A battery tray has its floor and ends bent from one steel sheet, 801 mm long outside, with 5.7 mm outer radii at the two lower bends. This part closes a long side and is used on both, so 240 are needed a year. The lead cells inside stand right against it, and their lids lie 688.7 mm above the tray's underside. The wall of the battery bay is 5.7 mm away from the edge of the bent sheet. That wall has vent slots, which start 686.7 mm above the tray's underside and must stay open. When the truck brakes hard, 454 kg of cells lean on the part with up to 1.3 kN.

Only 5.7 mm lie between the tray's edge and the bay wall, so the side has to be a plain flat sheet without ribs or folded rims. It is laser-cut from 2.66 mm S235 and leaves 3 mm to the wall. If the cells push it outward in a hard stop, the wall backs it up.

It covers the full 801 mm and lies on the edges of the bent sheet, where it is welded. Its lower corners have the same 5.7 mm radius as the bends, so the seam follows one line and nothing sticks out below to catch when the tray slides.

The top edge is at 681 mm. That supports the cells almost up to their lids, and stays 5.7 mm below the vent slots. The sheet is symmetrical, so it fits either side. It is powder coated with the tray.

CAD program (FreeCAD, mm):

```python
"""Tray side."""

import FreeCAD as App
import Part
from FreeCAD import Vector
import math

T2_7 = 2.66
TRAY = (801, 289, 716)

w, d, h = TRAY
r = T2_7 + 3  # corner radius
k = r * (1 - math.sqrt(0.5))

# A closed outline with the two corners at y = 0 rounded
outline = Part.Wire([
    Part.LineSegment(Vector(-w / 2 + r, 0, 0), Vector(w / 2 - r, 0, 0)).toShape(),
    Part.Arc(Vector(w / 2 - r, 0, 0), Vector(w / 2 - k, k, 0), Vector(w / 2, r, 0)).toShape(),
    Part.LineSegment(Vector(w / 2, r, 0), Vector(w / 2, h - 35, 0)).toShape(),
    Part.LineSegment(Vector(w / 2, h - 35, 0), Vector(-w / 2, h - 35, 0)).toShape(),
    Part.LineSegment(Vector(-w / 2, h - 35, 0), Vector(-w / 2, r, 0)).toShape(),
    Part.Arc(Vector(-w / 2, r, 0), Vector(-w / 2 + k, k, 0), Vector(-w / 2 + r, 0, 0)).toShape(),
])

result = Part.Face(outline).extrude(Vector(0, 0, T2_7))
Part.show(result)
```
